Under the output gear of a steering servo hangs a thin shaft: the gear's lower journal, the axle of a free-running gear, and the drive of the position sensor. Distances are from the output gear's underside.

- Upward: a socket in the gear, 1.48 across and 3.2 deep with a 0.15 lead-in, by which the shaft is held.
- 0.1 to 2.4 down: the free gear, bore 1.52.
- 2.4 to 7.2 down: a bronze bush, made for a 1.5 shaft.
- 7.85 to 12.05 down: the sensor's plastic rotor, with a D-shaped bore of 1.47 whose flat is 0.485 from the axis. It must follow without slack.

When a wheel is knocked, the bush's upper edge pushes sideways with 85 N. The yearly need is 100,000.

The knock settles the material. Between the bush's edge and the socket's mouth the lever is 2.55, so the shaft sees 85 N x 2.55 mm / 0.331 mm³ = about 650 MPa. Soft steel would take a set and spoil the sensor's reading; hardened 100Cr6 bears it, and gives a hard journal for the bronze.

The shaft is plain wire cut to length, hardened and ground without centres to 1.5. That makes it 0.02 tight in the socket with no shoulder or key, enough since it turns only the sensor.

It is 13.8 long: 3.2 in the socket and 10.6 below, of which 2.75 lie in the rotor. The flat, 0.5 from the axis, is slightly tight in the D bore, which removes slack. It is 3.2 long and stops 0.2 below the bush, so the journal stays round. Both ends have 0.3 chamfers to start the presses.

The part in FreeCAD (millimetres):

```python
"""Sensor shaft. z = 0 is its lower, flatted end, 10.6 below the output gear's underside; z runs up, toward the socket."""

import FreeCAD as App
import Part
from FreeCAD import Vector

lead_in = 0.3
shaft_d, shaft_l, shaft_flat, shaft_flat_l = 1.5, 13.8, 0.5, 3.2  # the sensor shaft: the output's lower journal, and the second gear's axle

shaft = Part.makeCylinder(shaft_d / 2, shaft_l)
shaft = shaft.makeChamfer(lead_in, [e for e in shaft.Edges if isinstance(e.Curve, Part.Circle)])
shaft = shaft.cut(Part.makeBox(shaft_d - shaft_flat, 2 * shaft_d, shaft_flat_l, Vector(shaft_flat, -shaft_d, 0)))

result = shaft
Part.show(result)
```
